In the viewport of a plasma cleaner, a metal ring holds a borosilicate pane against an O-ring in the door. This part goes between pane and ring, so that the glass never touches the ring.

- Pane: 48 mm across, 6 mm thick.
- Ring: screwed down hard on the door's face. Its pocket is 52 mm across and 7.7 mm deep from that face; its aperture is 32 mm.
- O-ring: 36 x 2.5 mm, in a groove 1.7 mm deep in the door. The part's fit must give it 20 to 28% of squeeze.
- The pane is to be centred within 0.3 mm.
- Nothing may show in the 32 mm aperture.
- The part must never hold the ring off the door.
- Surroundings: room air, outside the vacuum seal, up to 100 °C.
- 150 are needed a year.

Glass needs a soft seat on its face and round its edge. One cup of PTFE gives both, and PTFE stands the 100 °C. It is turned from tube and parted off.

The thickness over the pane sets the O-ring's squeeze, because the ring bottoms on the door. With 1.5 mm the pane stands 7.7 - 6 - 1.5 = 0.2 mm off the door, and the squeeze is (2.5 - 1.7 - 0.2)/2.5 = 24%.

The skirt is 48.3 mm inside and 51.8 mm outside. Its play of 0.15 mm at the pane and 0.1 mm at the pocket centres the glass within 0.25 mm. It covers 5 mm of the pane's 6 mm edge and so ends 1.2 mm above the door, where it can't prop up the ring.

The 38 mm bore hides 3 mm behind the aperture's edge. It also reaches just inside the O-ring's 38.5 mm centreline, so the clamp presses over the seal. A 0.5 mm chamfer leads the cup into its pocket.

The part in OpenSCAD (millimetres):

```openscad
// Window cushion. z = 0 is the pane's outer face, 6.2 mm above the door's face; z points away from the door.

$fn = 96;

SIGHT_D = 32;
GLASS_D = 48;
GLASS_T = 6;
CUSHION_D = 51.8;
CUSHION_T = 1.5;

r = CUSHION_D / 2;
seat = GLASS_D / 2 + 0.15;
sight = SIGHT_D / 2 + 3;

// centres the pane and keeps it off the metal
rotate_extrude()
    polygon([
        [sight, 0],
        [seat, 0],
        [seat, 1 - GLASS_T],
        [r, 1 - GLASS_T],
        [r, CUSHION_T - 0.5],
        [r - 0.5, CUSHION_T],
        [sight, CUSHION_T]
    ]);
```
